This is the pressure body of a compact air cylinder. Heights run from its rear face, radii from the bore axis.

- Piston: 50 mm bore. Seals have 1.8 mm crowns and 0.3 mm squeeze. The leading seal stops at heights 14.5 and 62.8; main air flow must close at least 7.5 mm earlier.
- Rear cover: 45 mm seat, with a front-facing ledge at 6.5.
- Collar: 52 mm seat above a 30° cone ending at 75.5; ring groove 55 x 2.15 from 79.5.
- One side, 40 mm out: G1/4 ports at 27 and 50, with 8 mm studs; cushion cartridges at 10 and 67.
- Cartridge pockets: 8.5 mm to 7.6 deep, 7.6 mm to 11.3, then 7 mm to 14.2. Each joins its port about 10 deep and the bore at its floor.
- Four M6 through-bolts on a 50 mm square, heads sunk at either end.
- 4 mm switches slide along the outside.
- Section within 75 x 85 mm; 15 bar test; 3,000 yearly.

Bolt lobes, port rib and switch slots all run the full length, so one extrusion die forms them. Hard anodising gives the 6063-T6 bore a wearing surface.

The pressurised wall behind the side switch slots is at least 3.9 mm, which holds hoop stress near 1.5 × 25.4 / 3.9 = 10 MPa at test.

Each port meets the bore through four 1.5 mm holes, narrower than a seal crown. They end in a relief 0.35 mm deep, more than the seals' squeeze, with ramped sides, so the seals ride over no drilled edge. The reliefs end at 22 and 55 mm, which leaves 7.5 and 7.8 mm for braking.

A 2.5 mm drilling from each end face links cartridge pocket and port. Its mouth is sized for a pressed 3 mm ball. A 2 mm hole joins each pocket to the bore.

The bore is cut after the cross holes, so their burrs go with it. Thin walls remain: 0.8 mm under each cartridge pocket, 0.95 mm between port and relief, and 1.1 mm between bolt counterbore and ring groove.

CAD program (CadQuery, mm):

```python
"""Body."""

import math
import cadquery as cq

BORE = 50
LENGTH = 84
HOLE_PITCH = 50
BOLT_HOLE = 6.6  # ISO 273 clearance for M6
CBORE_D, CBORE_DEPTH = 13.5, 10.5  # alike at both ends
LOBE_R = 8
PANEL = 30.5  # side and back panels, from the axis
SHOULDER = 32  # ledges beside the rib, from the axis
RIB_W, RIB_FACE, RIB_R = 20.5, 40, 0.8
SENSOR_D, SENSOR_NECK = 4.3, 3.2
SENSOR_MOUTH, SENSOR_ACROSS, SENSOR_SUNK = 4.8, 14.7, 2.8  # the flared mouth, and the slot's centre: aside, and under its face
PROFILE_R = 0.4
EDGE = 0.3  # broken edges and small lead-ins
SEAT_D = 52
SEAT_Z, SEAT_ANGLE = 75.5, 30  # a cone below it stops the collar, and leads all seals into the bore
SEAT_SLOPE = 2 * math.tan(math.radians(SEAT_ANGLE))
CLIP_Z, CLIP_GROOVE_D, CLIP_GROOVE_W = 79.5, 55, 2.15  # DIN 472 groove; its rim is half the standard's, and bears six times the proof load
REAR_SEAT_D, LEDGE_Z = 45, 6.5  # the bore ends on a solid ledge, which carries the rear cover
LEAD_W, LEAD_L = 0.4, 1.1  # 20 degree lead-in
MIDDLE = 38.5
PORT_OFFSET, VALVE_OFFSET = 11.5, 28.5
PORT_D, PORT_PITCH, PORT_DRILL, PORT_MOUTH = 13.157, 1.337, 11.8, 14.6  # ISO 228 G1/4
PORT_THREAD, PORT_DEPTH = 9, 13.7  # full thread, for pneumatic fittings with studs up to that length
PORT_TAPPED = PORT_THREAD + 2 * PORT_PITCH  # with the lead of a bottoming tap
MAIN_D, MAIN_HOLES, MAIN_PITCH, MAIN_OFFSET = 1.5, 4, 2.3, 14  # main opening: a row of holes, each narrower than a seal's crown
RELIEF_DEPTH, RELIEF_FLAT, RELIEF_RAMP = 0.35, 2, 1.5  # the row ends in a ramped relief, deeper than the seals' squeeze
RELIEF_W = RELIEF_FLAT + 2 * RELIEF_RAMP
OUTLET_D = 2  # cushion outlet from valve pocket to bore
POCKET_D = 8.5
POCKET_STEP = 7.6  # the retainer's shoulder
GALLERY_D, GALLERY_END = 7.6, 11.3  # takes the bypass's mouths, and lets the check seal pass clear of them
CHAMBER_D, CHAMBER_DEPTH = 7, 14.2  # the check seal's lip lies on this unbroken wall
BYPASS_D = 2.5  # lengthwise drilling from valve pocket to port
BYPASS_Y = -30
BALL_SEAT_D = 2.95
BALL_SEAT_DEPTH = 2.4
ENDS = (1, -1)  # front, rear


def half_section(*points):
    """The half section of a round piece, through (diameter, z) points."""
    return cq.Workplane("XZ").polyline([(d / 2, z) for d, z in points]).close()


def band(d0, d1, z, width):
    """The section of a square groove."""
    return half_section((d0, z), (d1, z), (d1, z + width), (d0, z + width))


def bore_line():
    """(diameter, z) from the front mouth inward: collar seat, cone, bore with its two reliefs, ledge and cover seat."""
    line = [(SEAT_D, LENGTH - EDGE), (SEAT_D, SEAT_Z), (BORE, SEAT_Z - (SEAT_D - BORE) / SEAT_SLOPE)]
    for end in ENDS:
        z, root = MIDDLE + end * MAIN_OFFSET, BORE + 2 * RELIEF_DEPTH
        line += [(BORE, z + RELIEF_W / 2), (root, z + RELIEF_FLAT / 2), (root, z - RELIEF_FLAT / 2), (BORE, z - RELIEF_W / 2)]
    return line + [(BORE, LEDGE_Z), (REAR_SEAT_D + 2 * LEAD_W, LEDGE_Z), (REAR_SEAT_D, LEDGE_Z - LEAD_L), (REAR_SEAT_D, EDGE)]


def on_rib(z):
    """The rib's face at that height, with its z pointing out."""
    return cq.Workplane(cq.Plane(origin=(0, -RIB_FACE, z), xDir=(1, 0, 0), normal=(0, -1, 0)))


def end_face(end):
    """The front (1) or rear (-1) face, with its z pointing out."""
    return cq.Workplane(cq.Plane(origin=(0, 0, LENGTH if end > 0 else 0), xDir=(end, 0, 0), normal=(0, 0, end)))


def bypass_depth(end):
    """From the end face, through the valve pocket, to just inside the port."""
    port = MIDDLE + end * (PORT_OFFSET + PORT_DRILL / 2 - EDGE)
    return LENGTH - port if end > 0 else port


def body_profile():
    """The extruded section, without its bore."""
    mouth = [(0, SENSOR_NECK / 2), (SENSOR_SUNK - (SENSOR_MOUTH - SENSOR_NECK) / 2, SENSOR_NECK / 2), (SENSOR_SUNK, SENSOR_MOUTH / 2)]
    outline = [(x, -y) for x, y in mouth] + mouth[::-1]
    slots = [
        cq.Location((0, 0, 0), (0, 0, 1), turn) * cq.Location((face - SENSOR_SUNK, side * SENSOR_ACROSS, 0))
        for turn, face in ((0, PANEL), (90, PANEL), (180, PANEL), (270, SHOULDER))
        for side in (1, -1)
    ]
    return (
        cq.Sketch()
        .rect(2 * PANEL, 2 * PANEL)
        .push([(0, -SHOULDER / 2)])
        .rect(HOLE_PITCH, SHOULDER)
        .reset()
        .push([(0, -RIB_FACE / 2)])
        .rect(RIB_W, RIB_FACE)
        .reset()
        .rarray(HOLE_PITCH, HOLE_PITCH, 2, 2)
        .circle(LOBE_R)
        .reset()
        .push(slots)
        .circle(SENSOR_D / 2, mode="s")
        .polygon(outline + outline[:1], mode="s")
        .reset()
        .clean()
        .vertices("not <Y")
        .fillet(PROFILE_R)
        .reset()
        .vertices("<Y")
        .fillet(RIB_R)
        .reset()
        .rarray(HOLE_PITCH, HOLE_PITCH, 2, 2)
        .circle(BOLT_HOLE / 2, mode="s")
        .reset()
    )


bore = half_section((0, LENGTH), (SEAT_D + 2 * EDGE, LENGTH), *bore_line(), (REAR_SEAT_D + 2 * EDGE, 0), (0, 0))
clip_groove = band(BORE, CLIP_GROOVE_D, CLIP_Z, CLIP_GROOVE_W)

body = (
    cq.Workplane("XY")
    .placeSketch(body_profile())
    .extrude(LENGTH)
    .cut(bore.revolve(360, (0, 0, 0), (0, 1, 0)))
    .cut(clip_groove.revolve(360, (0, 0, 0), (0, 1, 0)))
)

for end in ENDS:
    body = (
        body.copyWorkplane(end_face(end))
        # counterbores for the mounting bolts
        .rarray(HOLE_PITCH, HOLE_PITCH, 2, 2)
        .cskHole(CBORE_D, CBORE_D + 2 * EDGE, 90, CBORE_DEPTH)
        # bypass and the seat of its plug
        .pushPoints([(0, BYPASS_Y)])
        .hole(BYPASS_D, bypass_depth(end))
        .pushPoints([(0, BYPASS_Y)])
        .cskHole(BALL_SEAT_D, BALL_SEAT_D + EDGE, 90, BALL_SEAT_DEPTH)
    )
    body = (  # G1/4 port
        body.copyWorkplane(on_rib(MIDDLE + end * PORT_OFFSET))
        .pushPoints([(0, 0)])
        .cskHole(PORT_D, PORT_MOUTH, 90, PORT_TAPPED)
        .pushPoints([(0, 0)])
        .hole(PORT_DRILL, PORT_DEPTH)
    )
    body = (  # main opening
        body.copyWorkplane(on_rib(MIDDLE + end * MAIN_OFFSET))
        .rarray(MAIN_PITCH, 1, MAIN_HOLES, 1)
        .hole(MAIN_D, RIB_FACE / 2)
    )
    body = (  # valve pocket and cushion outlet
        body.copyWorkplane(on_rib(MIDDLE + end * VALVE_OFFSET))
        .pushPoints([(0, 0)])
        .cskHole(POCKET_D, POCKET_D + 2 * EDGE, 90, POCKET_STEP)
        .pushPoints([(0, 0)])
        .hole(GALLERY_D, GALLERY_END)
        .copyWorkplane(on_rib(MIDDLE + end * VALVE_OFFSET).workplane(offset=-GALLERY_END))
        .pushPoints([(0, 0)])
        .cskHole(CHAMBER_D, GALLERY_D, 90, CHAMBER_DEPTH - GALLERY_END)
        .copyWorkplane(on_rib(MIDDLE + end * VALVE_OFFSET))
        .pushPoints([(0, 0)])
        .hole(OUTLET_D, RIB_FACE / 2)
    )

result = body
```
